Inside a motor's terminal box, six live studs need an insulating base. Datum: the top of a cast pad, 11 × 32, with two M4 threads 20 apart on its long centre line. The pad and its screws are earthed.

The studs are M4 × 25 brass hexagon bolts, heads 7 across flats and 2.8 high, heads down. They stand in two rows of three. Flat links with holes 20 apart join neighbours along a row or across the rows, so both spacings are 20. Nuts are tightened from above, with no access to the heads. Washers are 9 across.

Supply is 415 V between phases. Room is 48 along the pad's short side, 60 along its long side. Fixing screws are M4 × 12 socket heads with spring washers. The air may reach 100 °C, sometimes damp. 3,000 a year.

Heat and lasting clamp load speak for a thermoset, which doesn't creep from under a nut as a thermoplastic would. BMC, compression moulded, also insulates well in damp air.

The block is 36 × 56 × 14. Studs on a 20 grid leave 11 of air between neighbouring washers. From below, six hexagon pockets, 7.4 across flats and 9 deep, stop the bolt heads turning. The heads sit at the pocket roof, so their undersides are 6.2 above the earthed pad, and 5 of material takes the clamping.

The two fixing screws go between the rows, in recesses 8 across and 9 deep. With their washers the heads end 3.8 below the top face, which keeps earthed metal away from lugs and links.

All holes and pockets run straight up or down with draft, 1° on the outside and the pockets, so the mould needs no slides.

The model, in CadQuery:

```python
"""Terminal board."""

import math

import cadquery as cq

CLEAR = {2.5: 2.9, 4: 4.5, 5: 5.5, 6: 6.6}
BOARD, STUD_PITCH, STUD_POCKET, BOARD_RECESS = (36, 56, 14), 20, (7.2, 9), (8, 9)

outline = cq.Sketch().rect(*BOARD[:2]).vertices().fillet(4)
board = cq.Workplane("XY").placeSketch(outline).extrude(BOARD[2], taper=1)

studs = cq.Workplane("XY").rarray(STUD_PITCH, STUD_PITCH, 2, 3)
pockets = studs.polygon(6, (STUD_POCKET[0] + 0.2) / math.cos(math.pi / 6)).extrude(STUD_POCKET[1], taper=1)
stud_holes = studs.eachpoint(
    cq.Solid.makeCone(CLEAR[4] / 2 + 0.1, CLEAR[4] / 2 - 0.15, BOARD[2])
)

screws = cq.Workplane("XY").pushPoints([(0, -STUD_PITCH / 2), (0, STUD_PITCH / 2)])
recesses = screws.eachpoint(
    cq.Solid.makeCone(
        BOARD_RECESS[0] / 2,
        BOARD_RECESS[0] / 2 + 0.2,
        BOARD_RECESS[1],
        pnt=cq.Vector(0, 0, BOARD[2] - BOARD_RECESS[1]),
    )
)
screw_holes = screws.eachpoint(
    cq.Solid.makeCone(CLEAR[4] / 2, CLEAR[4] / 2 + 0.25, BOARD[2])
)

result = board.cut(pockets).cut(stud_holes).cut(recesses).cut(screw_holes)
```
